We need 3,000 a year of the plate that closes the front of a joint motor and carries its gearbox. Heights are from its front mounting face.
- Link: six M2.5 screws, 45 mm circle, from 0°.
- Can: 53 mm outside, 50 mm bore, end face at 2.3; bore narrows to 49.5 mm between 8.6 and 9.3. Three radial M2.5 screws at height 6.5, at 30°, 150° and 270°.
- Output bearing: 32 mm outside, 0.8 to 4.8, with a 34 × 1 flange at its inner end. It brings 680 N radially and 125 N axially.
- Ring gear: 35.98 mm spigot from 4.8; 45 mm flange from 8.8, with two radial notches 2.03 mm wide at 15° and 195°. It brings 5.04 N·m.
- Bearing retainer: 46.18 mm outside, from 10.3; three M2 screws, 40.5 mm circle, at 90°, 210° and 330°.
- Rotor: 47.6 mm across, from 13.6.
- The joint with the can must be sealed to IP54.

Bearing, ring gear and retainer must share one axis, so their seats, the spigot and the seal groove are turned in one chucking from 6061-T6 bar. A step at 3.8 mm takes the bearing's flange and its thrust, and above it a 36 mm bore centres the ring.

The spigot does the centring, so the ring's torque needs only two 2 mm dowels. On a 42 mm circle each takes 5.04/0.042 = 120 N. Their reamed holes are centred 3 mm from the bore, which leaves 2 mm of metal.

The seal sits on a thin rim beyond the spigot, in the can's narrower bore. Its groove floor is 47.9 mm across, so a 1 mm cord is squeezed to 0.8 mm. The rim ends 1 mm short of the rotor and also pilots the retainer. All threaded holes are blind, and the front, side and inner ones are set at different angles so that they miss each other.

The model, in CadQuery:

```python
"""Front plate. Seats the front bearing, the ring gear and the bearing retainer; origin on the front mounting face."""

from math import cos, radians, sin
import cadquery as cq

BODY_D = 53
SEAM_Z = 2.5
MOUNTS = 6
SIDE_SCREW_Z = 6.7
SIDE_SCREW_ANGLES = (270, 30, 150)
EDGE, FINE_EDGE, LEAD_IN = 0.3, 0.2, 0.5
M2, M2_5, M3 = 2, 2.5, 3
PITCH = {M2: 0.4, M2_5: 0.45, M3: 0.5}
FRONT_TAP, FRONT_PCD = (M2_5, 5, 6), 45
SIDE_TAP = (M2_5, 4.5, 5.3)
RING_TAP = (M2, 5.6, 6.3)
SLIP = 0.02
BEARING_BOND = 0.02
PLANET_W, PLANET_FLOAT = 4, 0.1
RING_D = 36
RING_FLANGE_T = 1.3
RING_PCD, RING_SCREW_ANGLES, DOWEL_PCD, DOWEL_ANGLES = 40.5, (90, 210, 330), 42, (15, 195)
DOWEL_D = 2
DOWEL_REAM = 4.5
DOWEL_DRILL = (1.8, 5.1)
CLAMP_GAP = 0.2  # on both sides of the ring gear's flange, so that the ring screws bear on the output bearings alone
OUTPUT_BEARING, OUTPUT_BEARING_FLANGE = (25, 32, 4), (34, 1)  # a pair, back to back, one on each side of the gears
WASHER_T = 0.2
FLANGE_T = 1
FLANGE_PROUD = 0.2
LEG_H = PLANET_W + 2 * WASHER_T + PLANET_FLOAT
CORD_GAP = 0.8
GROOVE_W = 1.3
GROOVE_LAND = 1.4
SEAL_BORE = 49.5
SEAL_RIM_PLAY = 0.1
SEAL_RIM_BORE = 46.2
SEAL_RIM_H = 4
CAN_BORE = 50
PLATE_Z = FLANGE_PROUD
CAGE_Z = FLANGE_T + OUTPUT_BEARING[2]
LEG_TOP = CAGE_Z + LEG_H
RETAINER_Z = LEG_TOP + OUTPUT_BEARING_FLANGE[1]
RING_TOP = RETAINER_Z - CLAMP_GAP
PLATE_TOP = RING_TOP - RING_FLANGE_T - CLAMP_GAP
O_RING_Z = PLATE_TOP + SEAL_RIM_H - GROOVE_LAND - GROOVE_W / 2
PLATE_H, PLATE_RIM, PLATE_STEP = PLATE_TOP - PLATE_Z, SEAM_Z - PLATE_Z, CAGE_Z - OUTPUT_BEARING_FLANGE[1] - PLATE_Z
SPIGOT_H = PLATE_H - LEAD_IN


def polar(r, angle):
    return r * cos(radians(angle)), r * sin(radians(angle))


def radial(r, angle, z):
    """A place on the side wall whose z axis points outward."""
    return cq.Plane(origin=(*polar(r, angle), z), xDir=(0, 0, 1), normal=(*polar(1, angle), 0)).location


def turned(*corners):
    """A turned piece, from the (diameter, z) corners of its half section."""
    return (
        cq.Workplane("XZ")
        .polyline([(d / 2, z) for d, z in corners])
        .close()
        .revolve(360, (0, 0, 0), (0, 1, 0))
    )


def rims(piece, *places):
    """The circular edges at (diameter, z)."""
    return piece.edges("%CIRCLE").filter(
        lambda e: any(abs(e.radius() - d / 2) < 1e-4 and abs(e.Center().z - z) < 1e-4 for d, z in places)
    )


def tapped(thread, depth, drilled):
    """A blind tapped hole with a flat floor, down from z = 0."""
    drill = thread - PITCH[thread]
    return turned(
        (0, 0), (thread + 2 * FINE_EDGE, 0), (thread, -FINE_EDGE), (thread, -depth),
        (drill, -depth), (drill, -drilled), (0, -drilled),
    ).val()


spigot_d, rim_d, seat_d, top = CAN_BORE - SLIP, SEAL_BORE - SEAL_RIM_PLAY, OUTPUT_BEARING[1] + BEARING_BOND, PLATE_H + SEAL_RIM_H
plate = turned(
    (seat_d, 0), (BODY_D, 0), (BODY_D, PLATE_RIM), (spigot_d, PLATE_RIM), (spigot_d, SPIGOT_H), (rim_d, PLATE_H), (rim_d, top),
    (SEAL_RIM_BORE, top), (SEAL_RIM_BORE, PLATE_H), (RING_D, PLATE_H), (RING_D, PLATE_STEP), (seat_d, PLATE_STEP))
plate = rims(plate, (BODY_D, 0), (BODY_D, PLATE_RIM), (seat_d, 0)).chamfer(FINE_EDGE)
plate = rims(plate, (RING_D, PLATE_H), (seat_d, PLATE_STEP), (rim_d, top), (SEAL_RIM_BORE, top)).chamfer(EDGE)

# The O-ring's groove lies inboard of the side screws
plate = plate.cut(
    cq.Workplane("XY", origin=(0, 0, O_RING_Z - PLATE_Z))
    .circle(BODY_D / 2)
    .circle(SEAL_BORE / 2 - CORD_GAP)
    .extrude(GROOVE_W / 2, both=True)
)

front_hole = tapped(*FRONT_TAP)
plate = plate.cut(
    cq.Workplane("XY")
    .transformed(rotate=(180, 0, 0))
    .polarArray(FRONT_PCD / 2, 0, 360, MOUNTS)
    .eachpoint(lambda loc: front_hole.moved(loc), True)
)

ring_hole = tapped(*RING_TAP)
plate = plate.cut(
    cq.Workplane("XY", origin=(0, 0, PLATE_H))
    .pushPoints([polar(RING_PCD / 2, a) for a in RING_SCREW_ANGLES])
    .eachpoint(lambda loc: ring_hole.moved(loc), True)
)

plate = (
    plate.copyWorkplane(cq.Workplane("XY", origin=(0, 0, PLATE_H)))
    .pushPoints([polar(DOWEL_PCD / 2, a) for a in DOWEL_ANGLES])
    .cboreHole(DOWEL_DRILL[0], DOWEL_D, DOWEL_REAM, DOWEL_DRILL[1])
)
plate = rims(plate, (DOWEL_D, PLATE_H)).chamfer(FINE_EDGE)

side_hole = tapped(*SIDE_TAP)
for a in SIDE_SCREW_ANGLES:
    plate = plate.cut(cq.Workplane(obj=side_hole.moved(radial(CAN_BORE / 2, a, SIDE_SCREW_Z - PLATE_Z))))

result = plate
```
